- Cools a 68 kW generator: draws about 0.3 m³/s (estimate) from the rear and throws it out sideways.
- Stations count rearward from the engine's housing face. Air arrives through a 340 mm throat whose front face is at 161 mm. It leaves through side openings between 24 and 136 mm.
- The shaft seat is 75.1 mm in diameter from 15 to 130 mm, where a collar stops the fan. A 20 mm wide key, 40 mm long and centred at 105 mm, stands 4.5 mm proud.
- A coupling hub ends at 15 mm.
- The fan goes in, already on its shaft, through a 434 mm mouth.
- The shaft may shift 1 mm either way along its axis.
- 1,500 rpm, with 2,000 rpm for two minutes. It must allow balancing.
- 1,200 are needed each year.

The mouth limits the diameter, so I make the fan 404 mm over the blades' feet, which leaves 15 mm all round.

It is sand cast in A356, which is light and fills thin blades, then bored and keyed. Twelve radial blades, 53 mm high, end 6 mm before the throat, so a 1 mm shift can't make them touch. At 2,000 rpm a blade pulls about 0.06 kg × 0.157 m × 209² = 0.41 kN. Being radial, it takes this along its 83 mm length, where it is stiff.

The disc is 7 mm thick and the blades 6.5 mm at the root, so that the disc can feed them as the metal freezes. A rim on its front gives metal to drill for balance.

Only 40 mm of the bore grips the shaft, with 0.1 mm of shrink, mostly inside the thick 120 mm tail. The nose is bored clear at 76 mm. It has a turned land of 91 mm by which the fan is chucked, and four ribs brace it to the disc.

CAD program (build123d, mm):

```python
"""Fan. Its z counts rearward from the back of the disc, which stands at station 102 mm."""

from math import hypot, radians, sin, tan
from build123d import *

CAST_DRAFT = 2
CAST_FILLET = 4
DISC_X = -39.6
DISC_T = 1.2
DISCS = 3
HUB_END_X = 15
SPACER_T = 3
SPACER_X = DISC_X + DISCS * DISC_T
HUB_X = SPACER_X + SPACER_T
FAN_X, FAN_DISC_D, FAN_DISC_T, FAN_RIM_H, FAN_HUB_D, FAN_NOSE, FAN_RIBS, FAN_RIB_R, FAN_RIB_H = 102, 340, 7, 22, 100, 76, 4, 95, 25
FAN_TAIL, FAN_D, FAN_EYE_D, FAN_BLADES, FAN_BLADE_H, FAN_BLADE_T = 28, 404, 224, 12, 53, 6.5
FAN_TAIL_D, FAN_SEAT_L, FAN_BLADE_DRAFT, FAN_ROOT_R = 120, 40, 1.2, 3
FAN_LAND_D, FAN_LAND_L, FAN_FOOT_W, FAN_FOOT_T = 91, 16, 13.5, 4
HUB_SEAT_D = 70
FAN_SEAT_D = 75
SLIP = 0.04
LEAD_IN = (0.5, 1)
HUB_KEY = ((HUB_X + HUB_END_X) / 2, HUB_SEAT_D, 20, 12, 40, 7.5)
FAN_KEY = (FAN_X + 3, FAN_SEAT_D, *HUB_KEY[2:])


def outline(corners):
    """A face through corners (x, y) or (x, y, radius)."""
    spots, stops, edges = [Vector(c[0], c[1]) for c in corners], [], []
    for k, (corner, spot) in enumerate(zip(corners, spots)):
        if len(corner) == 2:
            stops.append((spot, spot))
            continue
        back, on = (spots[k - 1] - spot).normalized(), (spots[(k + 1) % len(spots)] - spot).normalized()
        half, r = radians(back.get_angle(on)) / 2, corner[2]
        stops.append((spot + back * (r / tan(half)), spot + on * (r / tan(half))))
        edges.append(Edge.make_three_point_arc(stops[-1][0], spot + (back + on).normalized() * (r / sin(half) - r), stops[-1][1]))
    edges += [Edge.make_line(stops[k - 1][1], stop[0]) for k, stop in enumerate(stops) if (stop[0] - stops[k - 1][1]).length > 1e-6]
    face = Face(Wire(edges))
    return face if face.normal_at().Z > 0 else -face


def turned(profile, mode=Mode.ADD):
    """Revolves corners (r, z) or (r, z, radius) about z."""
    revolve(Plane.XZ * outline(profile), Axis.Z, mode=mode)


def keyway(key):
    """The width of the keyway in a bore, and its top's distance from the axis."""
    _, d, w, h, _, sunk = key
    return w + SLIP, d / 2 + h - sunk + 0.3


def bore_line(d, start, end):
    """Corners (r, z) of a bore with a lead-in at each end."""
    return [(d / 2 + LEAD_IN[0], start), (d / 2, start + LEAD_IN[1]), (d / 2, end - LEAD_IN[1]), (d / 2 + LEAD_IN[0], end)]


def roots(part, z):
    """The edges round the feet of what stands, off the axis, on the flat face at height z."""
    floor = max((f for f in part.faces().filter_by(Plane.XY) if abs(f.center().Z - z) < 0.001), key=lambda f: f.area)
    return [e for wire in floor.inner_wires() if hypot(wire.center(CenterOf.MASS).X, wire.center(CenterOf.MASS).Y) > 1 for e in wire.edges()]


def fan_blade():
    """A radial blade with a filleted root, on a foot that carries its tip out past the disc."""
    middle, span = Pos((FAN_D + FAN_EYE_D) / 4, 0), (FAN_D - FAN_EYE_D) / 2
    with BuildPart() as blade:
        Box(2 * FAN_D, FAN_D, FAN_DISC_T, align=(Align.CENTER, Align.CENTER, Align.MAX))
        with BuildSketch(middle):
            SlotOverall(span - FAN_FOOT_W + FAN_BLADE_T, FAN_BLADE_T)
        extrude(amount=FAN_BLADE_H, taper=FAN_BLADE_DRAFT)
        fillet(roots(blade, 0), FAN_ROOT_R)
        split(bisect_by=Plane.XY)
        with BuildSketch(middle):
            SlotOverall(span, FAN_FOOT_W)
        extrude(amount=-FAN_FOOT_T, taper=CAST_DRAFT)
    return blade.part


def fan_nose(length):
    """The front of the hub, standing on the disc, with ribs that slope down from it; every root is filleted."""
    hub, toe = FAN_HUB_D / 2, FAN_ROOT_R + 1
    with BuildPart() as nose:
        with BuildSketch():
            with PolarLocations(0, FAN_RIBS // 2, angular_range=180):
                SlotOverall(2 * FAN_RIB_R, FAN_BLADE_T)
        extrude(amount=2 * FAN_RIB_H, taper=CAST_DRAFT)
        turned([(0, 0), (FAN_RIB_R + 1, 0), (FAN_RIB_R + 1, toe), (FAN_SEAT_D / 2, FAN_RIB_H), (0, FAN_RIB_H)], Mode.INTERSECT)
        turned([(0, 0), (hub, 0), (hub - length * tan(radians(CAST_DRAFT)), length), (0, length)])
        wall = nose.faces().filter_by(GeomType.CONE).sort_by(SortBy.AREA)[-1]
        fillet(wall.edges().filter_by_position(Axis.Z, 1, FAN_RIB_H), FAN_ROOT_R)
        Cylinder(FAN_DISC_D / 2, FAN_DISC_T, align=(Align.CENTER, Align.CENTER, Align.MAX))
        fillet(nose.faces().filter_by(Plane.XY).sort_by(Axis.Z)[1].inner_wires()[0].edges(), FAN_ROOT_R - 0.5)
        split(bisect_by=Plane.XY)
    return nose.part


def fan_casting(stock=0):
    """The fan with a solid hub, and this much stock on the hub's ends."""
    hub, rim, lean = FAN_TAIL_D / 2, FAN_DISC_D / 2, tan(radians(CAST_DRAFT))
    lip, tail, blade, nose = rim - FAN_RIM_H * lean, FAN_TAIL + stock, fan_blade(), fan_nose(FAN_NOSE + stock - FAN_DISC_T)
    with BuildPart() as part:
        # The disc, the rim that is drilled to balance the casting, and the hub's tail
        turned([(0, -FAN_DISC_T), (lip - FAN_DISC_T - 1, -FAN_DISC_T, CAST_FILLET), (lip - FAN_DISC_T, -FAN_RIM_H), (lip, -FAN_RIM_H),
                (rim, 0), (hub, 0, CAST_FILLET), (hub - tail * lean, tail), (0, tail)])
        with PolarLocations(0, FAN_BLADES):
            add(blade)
        with Locations(Pos(0, 0, -FAN_DISC_T) * Rot(180, 0, 180 / FAN_RIBS)):
            add(nose)
    return part.part


FAN_LAND = [(FAN_LAND_D / 2 - 1, -FAN_NOSE), (FAN_LAND_D / 2, 1 - FAN_NOSE), (FAN_LAND_D / 2, FAN_LAND_L - FAN_NOSE), (FAN_HUB_D / 2, FAN_LAND_L + 8 - FAN_NOSE)]
FAN_BORE = [(FAN_SEAT_D / 2 + LEAD_IN[0], -FAN_NOSE), *bore_line(FAN_SEAT_D, FAN_TAIL - FAN_SEAT_L, FAN_TAIL)]

with BuildPart() as part:
    add(fan_casting())
    # A true land on the nose, by which the fan is chucked
    turned([*FAN_LAND, (FAN_HUB_D / 2, -FAN_NOSE)], Mode.SUBTRACT)
    turned([(0, -FAN_NOSE), *FAN_BORE, (0, FAN_TAIL)], Mode.SUBTRACT)
    Box(*keyway(FAN_KEY), 2 * FAN_NOSE, align=(Align.CENTER, Align.MIN, Align.CENTER), mode=Mode.SUBTRACT)

result = part.part
```
